- Sits inside the end wall of a drone's battery case, behind five openings, and keeps fingers, stones and rain away from the cells.
- Datum: inner face of the end wall, on its centreline at the case's lower edge.
- Openings: slots 63 × 15 mm, tilted by 15°, centres at heights 56 to 165.2 mm in steps of 27.3 mm. The wall is 1.2 mm sheet.
- Above and below, other inserts have tongues 35 mm wide on the centreline. The lower one ends at 40 mm, the upper one begins at 186 mm.
- One 2.2 × 6.5 mm tapping screw comes through the wall at height 179 mm.
- The cells begin 7.5 mm behind the wall. Nothing sharp may reach them.
- Room: 42 mm each side of the centreline.
- Make 240 a year.

The strip must cover all five slots in only 7.5 mm of depth. It is 80 mm wide and 150 mm tall, so it overlaps the slots, which reach 31 mm from the centreline, and leaves a rim for glue on both sides and at the top.

The middle band and the rim are 3.5 mm thick and lie against the wall. Beside the band, two pockets 1.5 mm deep leave a 2 mm liner behind the slots. At the bottom a notch 36 mm wide lets the lower tongue in.

The screw needs more depth than the strip has, so a 7 mm boss rises to 6.8 mm, still 0.7 mm short of the cells. Its hole is blind and 5.9 mm deep. The screw enters by 5.3 mm, so 0.9 mm of nylon always closes the hole toward the cells.

PA12 insulates, and printing makes pockets and boss without a mould.

CAD program (CadQuery, mm):

```python
"""End strip. It is bonded to the case all round the five slots, and shuts fingers, stones and rain out from the cells.
y runs up the wall, with the case's lower edge at y = 195; z runs from the wall's inner face toward the cells."""

import cadquery as cq

PILOT = {2.2: 1.7, 2.9: 2.3}  # holes for thread-forming screws
CASE_SCREWS = [(0, 207), (0, 231), (0, 374), (0, 396), (-5, 412), (5, 412)]
PACK_PLAY = 0.3
TONGUE_W = 35
TONGUE_T = 6.5
TONGUE_Z = (235, 381)
STRIP_T, LINER_W, LINER_T, LINER_RIM = 1.5, 80, 2, 5  # between them a strip, with a liner on each side, closes the end's slots


def block(x, y, z):
    """A box between the given bounds."""
    return (
        cq.Workplane("XY", origin=(min(x), min(y), min(z)))
        .box(abs(x[1] - x[0]), abs(y[1] - y[0]), abs(z[1] - z[0]), centered=False)
    )


def around(size, middle=0):
    return middle - size / 2, middle + size / 2


low, high = TONGUE_Z[0] + 0.5, TONGUE_Z[1] - 0.5
screw = next(at for at in CASE_SCREWS if low < at[1] < high)

strip = block(around(LINER_W), (low - LINER_RIM, high), (0, STRIP_T + LINER_T))
strip = strip.cut(block(around(TONGUE_W + 1), (low - LINER_RIM, low), (0, TONGUE_T)))
for s in (1, -1):
    strip = strip.cut(
        block((s * TONGUE_W / 2, s * (LINER_W / 2 - LINER_RIM)), (low + 2, high - LINER_RIM), (0, STRIP_T))
    )

boss = cq.Workplane("XY").moveTo(*screw).circle(7 / 2).extrude(TONGUE_T + PACK_PLAY)
pilot = cq.Workplane("XY").moveTo(*screw).circle(PILOT[2.2] / 2).extrude(TONGUE_T + PACK_PLAY - 0.9)

result = strip.union(boss).cut(pilot)
```
